Please draw the wall that ties a gripper servo to the saddle of a climbing robot. Positions are (y, z) from the slewing axis and the ring's mid-plane; the inner face is 21.5 mm off the axis.

- Servo plates, M2.5: y -42.25, -18.25, -7.75 at z 45.5; y -61.75, -42.25, -18.25 at z 81.5.
- End plate, M2.5: y -69.5 at z 46, 71, 81.5.
- Saddle, M3: (12, 24.3), (-7, 30), (-15, 30), (-27, 30.5).
- Spare holes, 2 mm: (-28, 45.5), (-28, 39.5), (-67, 55).
- A cover's skirt lies on the outside above z 77.5, and ahead of y -66.6 above z 69. It is screwed through at (-69.5, 81.5) and into this wall at (-26.25, 81.5).

A worm pushes the servo upward at y -52.25, with up to 1.1 kN on this wall. Ahead of y -39 the jaws need everything below z 40.5. A strut seat rests on top at z 85. Indoors, 4 a year.

The thrust acts ahead of the saddle, and the jaws forbid a straight path down. So the wall is an L: a panel up to z 85, and a neck to the saddle behind y = -36, with its lower edge at z 41.5 over the jaws.

The neck is 35 mm wide where it leaves the panel. At 4 mm thick, 1.1 kN acting 34 mm from its middle gives about 46 MPa in bending and 8 in tension. The inner corner raises that, on every grip, so it has a 5 mm radius and the plate is 7075-T6.

Four windows between crossing bars take weight out of the panel. Screws under or near the skirt are countersunk, so it lies flat. Routing from sheet does the outline and all holes from the outside.

The model, in CadQuery:

```python
"""Upper side plate right."""

import cadquery as cq

CLEAR = {2: 2.4, 2.5: 2.9, 3: 3.4, 4: 4.5}
SUNK_HEAD = 2.24  # ISO 10642, times the thread
LINK_T = 3
BAR_Y, LINER_T = 50, 2.5  # half length of a jaw's crossbar
OUTER_Y = BAR_Y + LINER_T
INNER_Y = OUTER_Y + LINK_T
WHEEL_W = 6.5
WORM_Y = -(INNER_Y - WHEEL_W / 2)
SERVO_FACE, SERVO_STEP, SERVO_BODY = 2.5, 6, 30
SERVO_BACK = SERVO_FACE + 2 * SERVO_STEP + SERVO_BODY
CABLE_NOTCH = 26
PLATE_CROSS = (-9.5, 10, 34, 44.5)
UPPER_HORN = 40
FRONT_MID, BACK_MID = SERVO_FACE + SERVO_STEP / 2, SERVO_BACK - SERVO_STEP / 2  # the plates' middles behind the horn
FRAME_X = 21.5
UPPER_T = 4
SPARE_D = 2
UPPER_SPARE = [(-28, 45.5), (-28, 39.5), (-67, 55)]
UPPER_TOP, UPPER_FRONT, END_T = 85, -72.5, 6
SILL_R = 5  # the wall's inner corner behind the jaws, which carries the worm's thrust
END_HOLES = (46, 71, 81.5)
SADDLE_HOLES = [(12, 24.3), (-7, 30), (-15, 30), (-27, 30.5)]

UPPER_CROSS = [[(-7, 79), (-7, 47), (-31.5, 63)], [(-15, 77.5), (-55, 77.5), (-35, 65.5)], [(-14, 49.5), (-56, 49.5), (-35, 60.5)], [(-63.5, 79), (-63.5, 47), (-38.5, 63)]]
WINDOW_R = 1.6
BACK_SUNK = [(WORM_Y + y, UPPER_HORN + BACK_MID) for y in PLATE_CROSS[:3]]
END_LOW, END_RAISED, SKIRT_FRONT = [(UPPER_FRONT + END_T / 2, z) for z in END_HOLES]
SKIRT_REAR = (WORM_Y + CABLE_NOTCH, END_HOLES[-1])
UPPER_SILL = UPPER_HORN + 1.5

# The countersunk M2.5; the cover's skirt also lies over the end plate's middle screw.
UPPER_SUNK = [(WORM_Y + y, UPPER_HORN + FRONT_MID) for y in PLATE_CROSS[1:]] + BACK_SUNK + [END_LOW, END_RAISED]

outside = FRAME_X + UPPER_T
middle = FRAME_X + UPPER_T / 2

plate = (
    cq.Workplane("YZ", origin=(FRAME_X, 0, 0))
    .polyline([(17, 19), (17, 28), (-1, 28), (-1, UPPER_TOP), (UPPER_FRONT, UPPER_TOP), (UPPER_FRONT, UPPER_SILL), (-36, UPPER_SILL), (-36, 32), (-30, 25.5), (-11, 19)])
    .close()
    .extrude(UPPER_T)
    .edges("|X").edges(cq.selectors.NearestToPointSelector((middle, -1, 28))).fillet(2)
    .edges("|X").edges(cq.selectors.NearestToPointSelector((middle, -36, UPPER_SILL))).fillet(SILL_R)
)

for window in UPPER_CROSS:
    plate = plate.cut(
        cq.Workplane("YZ", origin=(FRAME_X, 0, 0))
        .polyline(window)
        .close()
        .extrude(UPPER_T)
        .edges("|X")
        .fillet(WINDOW_R)
    )

plate = (
    plate.copyWorkplane(cq.Workplane("YZ", origin=(outside, 0, 0)))
    .pushPoints(UPPER_SUNK).cskHole(CLEAR[2.5], 2.5 * SUNK_HEAD, 90)
    .pushPoints(SADDLE_HOLES).cskHole(CLEAR[3], 3 * SUNK_HEAD, 90)
    .pushPoints([SKIRT_FRONT]).hole(CLEAR[2.5])
    .pushPoints([SKIRT_REAR]).hole(2.5)
    .pushPoints(UPPER_SPARE).hole(SPARE_D)
)

result = plate
```
